- Screens the user from blue 445 nm light round the beam of a desktop engraver, while the work stays visible.
- Datum: the middle of the heat sink's top face; depths downward.
- Sink: 40 x 40 mm and 40 deep, with an M3 T-slot down the middle of its left and right faces.
- The lens nose ends at 51.5 mm depth, and the work lies at about 81.5.
- At least 10 mm must stay free above the work, for clamps and uneven pieces.
- In front, a fixed plate comes within 25 mm of the datum at the end of travel.
- Behind, the mount on which the module slides up and down begins at 22.5 mm.
- The fan's air leaves the sink's underside and must escape with the smoke.
- Load: knocks by hand. The user removes it without tools to clean the lens.
- 10,000 a year.

Orange polycarbonate absorbs blue light, lets the work be seen and survives knocks. Bent sheet would leave corners to form and glue; at 10,000 a year a mould is worth having.

The shield is a front wall and two side walls, 2 mm thick. It is open behind, which frees the sliding mount and lets air and smoke out. Its rear edge reaches 18.4 mm near the bottom, about 4 mm short of the mount.

All walls have 1° of draft. Inside it touches the 40 mm sink at the top and widens to 42.4 mm at the rim, so it pulls straight off the core. The front then stands 23.2 mm from the datum, 1.8 mm inside the limit.

The lower rim is at 68 mm depth, past the nose and 13.5 mm above the work. Some scattered light still escapes there, and more through the open back. The diode gives 5 W, enough for scattered light to hurt eyes close by, so everyone near the running machine must also wear goggles made for 445 nm. The front wall is 51 mm high; the sides rise to 70 mm at two ears with 3.4 mm holes for the T-slot bolts.

CAD program (CadQuery, mm):

```python
"""Shield. Here z = 0 is the lower rim, 68 mm below the brief's datum, and z points up; the front is at -y."""

import math
import cadquery as cq

DRILLED_M3 = 3.4
SINK = 40
SHIELD_H, SHIELD_FRONT, SHIELD_BACK, SHIELD_REAR_Y, SHIELD_PEAK, SHIELD_LEAN = 70, 51, 60, 15, 10, 3.5
SHIELD_WALL = 2
SHIELD_R = 4
SHIELD_DRAFT = 1
SHIELD_BOLT = 63.5


def shield_taper(wall):
    """The drafted rectangle that bounds the shield: inside with wall 0, outside with its wall. It touches the heat sink at the top."""
    sections = []
    for z in (0, SHIELD_H):
        grow = wall + (SHIELD_H - z) * math.tan(math.radians(SHIELD_DRAFT))
        section = (
            cq.Sketch()
            .rect(SINK + 2 * grow, SINK + 2 * (grow + SHIELD_R))
            .vertices()
            .fillet(SHIELD_R - SHIELD_WALL + wall)
        )
        sections.append(section.moved(cq.Location(cq.Vector(0, SHIELD_R, z))))
    return cq.Workplane("XY").placeSketch(*sections).loft()


def shield_side():
    """The shield seen from its side, as a block across the full width."""
    front = -SINK / 2 + 1
    return (
        cq.Workplane("YZ", origin=(-SINK, 0, 0))
        .polyline([
            (-SINK, 0),
            (SHIELD_REAR_Y + SHIELD_BACK * math.tan(math.radians(SHIELD_LEAN)), 0),
            (SHIELD_REAR_Y, SHIELD_BACK),
            (SHIELD_PEAK / 2, SHIELD_H),
            (-SHIELD_PEAK / 2, SHIELD_H),
            (front, SHIELD_FRONT),
            (-SINK, SHIELD_FRONT),
        ])
        .close()
        .extrude(2 * SINK)
        .edges("|X")
        .filter(lambda e: e.Center().y > -SHIELD_PEAK)
        .fillet(SHIELD_R)
    )


bolt_hole = (
    cq.Workplane("YZ", origin=(-SINK, 0, SHIELD_BOLT))
    .circle(DRILLED_M3 / 2)
    .extrude(2 * SINK)
)

result = (
    shield_taper(SHIELD_WALL)
    .cut(shield_taper(0))
    .intersect(shield_side())
    .cut(bolt_hole)
)
```
